The filler of a 50 L spray tank has a hand-tightened screw cap that must not leak when the drone tilts. This part seals it.

- Neck: moulded plastic with a 76 mm mouth. Its top is flat out to 88 mm and then rounds off to 97.2 mm.
- A sieve hangs in the mouth. Its flange, 81 mm across and 1.2 mm thick, lies on the neck's top and must stay free to lift out.
- Cap: a flat ceiling, 97.6 mm across inside. It is tightened until it stands 1.7 mm above the neck.
- Pressure inside stays below 10 mbar.
- The liquid holds oils and solvents. Opened for every filling, in gloves.
- 300 a year.

A rotationally moulded neck is never quite flat, and a hand-tightened cap presses lightly. A soft, thick ring suits both better than hard rubber. Closed-cell polyethylene foam soaks up no liquid and bears oils and solvents as diluted in a spray.

The ring is 2.5 mm thick. Under the cap it is squeezed by 0.8 mm, about a third, to 1.7 mm. That still leaves 0.5 mm above the sieve's flange, so the cap presses on foam and never on the sieve.

The bore is 82 mm, half a millimetre clear of the flange all round, and the sieve lifts out without disturbing the seal. The outside is 97.2 mm, level with the neck and just inside the cap. The flat of the neck gives about 3 mm of full contact, enough for 10 mbar.

A plain ring of sheet foam is cut with a steel-rule die, a cheap tool that suits 300 a year.

The part in build123d (millimetres):

```python
"""Filler gasket."""

from build123d import *

FILLER_D = 101
SIEVE_FLANGE = (81, 1.2)
THREAD_PLAY = 0.3
THREAD_DEPTH = 1.6
GASKET_T = 2.5


def outline(points, plane=Plane.XY, radius=0.0, inset=0.0):
    """A closed outline, drawn in by inset and with its corners rounded."""
    points = [tuple(p)[:2] for p in points]
    if sum(a[0] * b[1] - a[1] * b[0] for a, b in zip(points, points[1:] + points[:1])) < 0:
        points.reverse()
    with BuildSketch(plane) as sketch:
        Polygon(*points, align=None)
        if inset:
            offset(amount=-inset, kind=Kind.INTERSECTION)
        if radius:
            fillet(sketch.vertices(), radius)
    return sketch.sketch


def turned(profile, mode=Mode.ADD):
    """Revolves (radius, z) points about z."""
    revolve(outline(profile, Plane.XZ), Axis.Z, mode=mode)


def neck_root(d):
    return d - 2 * (THREAD_DEPTH + THREAD_PLAY)


bore = SIEVE_FLANGE[0] + 1
outside = neck_root(FILLER_D)
height = GASKET_T

with BuildPart() as part:
    turned([(bore / 2, 0), (outside / 2, 0), (outside / 2, height), (bore / 2, height)])

result = part.part
```
